- Joins the closed end of a grapple's hydraulic cylinder to its pin.
- Pin axis as datum: the cylinder's flat end, a steel disc of 160 mm with a 2 mm edge chamfer, lies 58 mm away. The eye is to be fixed to it.
- Bearings: two pressed bushes, 75 mm outside and 38 mm long, end to end, with grease fed between them.
- The eye swings between two ears that stand 84 mm apart, and nothing may project toward them.
- Push 465 kN, and pull 289 kN each time the shells land on their stops.
- Dust and rain; greased by hand gun.
- 150 a year.

The ears allow 84 mm, so the eye is 80 mm thick, flame-cut from S355 plate. With a 70 mm radius 32.5 mm of steel stays round the bushes, and the pull makes 289,000 / (2 × 32.5 × 80) = 56 MPa.

The weld to the disc is the harder question. A fillet on the flat faces would stand out into the 2 mm gap. I bevel both long edges of the foot by 15 mm and have the grooves filled flush. Over 116 mm of foot that gives 289,000 / (2 × 15 × 116) = 83 MPa, before counting the fillets at its ends. The push goes straight through the 50 mm land between the grooves.

The foot's corners stay inside the disc. The 75 mm bore is finished after welding. A nipple thread at the back leads through a 6 mm way to the gap between the bushes.

CAD program (CadQuery, mm):

```python
"""Base eye."""

import math
import cadquery as cq

M10_FINE = (10, 1, 9)
LEAD_IN = 1
EYE_BUSH_D = 75
GREASE_WAY = 6
EYE_T = 80
BASE_EYE_R = 70
BASE_EYE_FOOT = 58
BASE_EYE_BEVEL = 15
BASE_NIPPLE = 220
BASE_Z = 58
NIPPLE_STUD = 6


def polar(radius, angle, centre=(0, 0)):
    return (centre[0] + radius * math.cos(math.radians(angle)), centre[1] + radius * math.sin(math.radians(angle)))


# where the straight flanks from the foot's corners touch the eye
touch = math.degrees(math.atan2(BASE_EYE_FOOT, BASE_Z) + math.acos(BASE_EYE_R / math.hypot(BASE_Z, BASE_EYE_FOOT)))

eye = (
    cq.Workplane("XY")
    .moveTo(*polar(BASE_EYE_R, -touch))
    .lineTo(BASE_Z, -BASE_EYE_FOOT)
    .lineTo(BASE_Z, BASE_EYE_FOOT)
    .lineTo(*polar(BASE_EYE_R, touch))
    .threePointArc((-BASE_EYE_R, 0), polar(BASE_EYE_R, -touch))
    .close()
    .moveTo(0, 0)
    .circle(EYE_BUSH_D / 2)
    .extrude(EYE_T)
)
eye = eye.faces(">X").edges("|Y").chamfer(BASE_EYE_BEVEL)

# The seat of two bushes, chamfered at both ends
eye = eye.edges("%CIRCLE").edges(cq.selectors.RadiusNthSelector(0)).chamfer(LEAD_IN)

# A nipple that greases between them: tapped two pitches deeper than its stud, and drilled two more
thread_d, pitch, drill_d = M10_FINE
nipple = cq.Plane(
    origin=(*polar(BASE_EYE_R, BASE_NIPPLE), EYE_T / 2),
    xDir=(0, 0, 1),
    normal=(*polar(-1, BASE_NIPPLE), 0),
)
for d, depth in (
    (thread_d, NIPPLE_STUD + 2 * pitch),
    (drill_d, NIPPLE_STUD + 4 * pitch),
    (GREASE_WAY, BASE_EYE_R - EYE_BUSH_D / 2 + 2),
):
    eye = eye.cut(cq.Workplane(nipple).circle(d / 2).extrude(depth))

result = eye
```
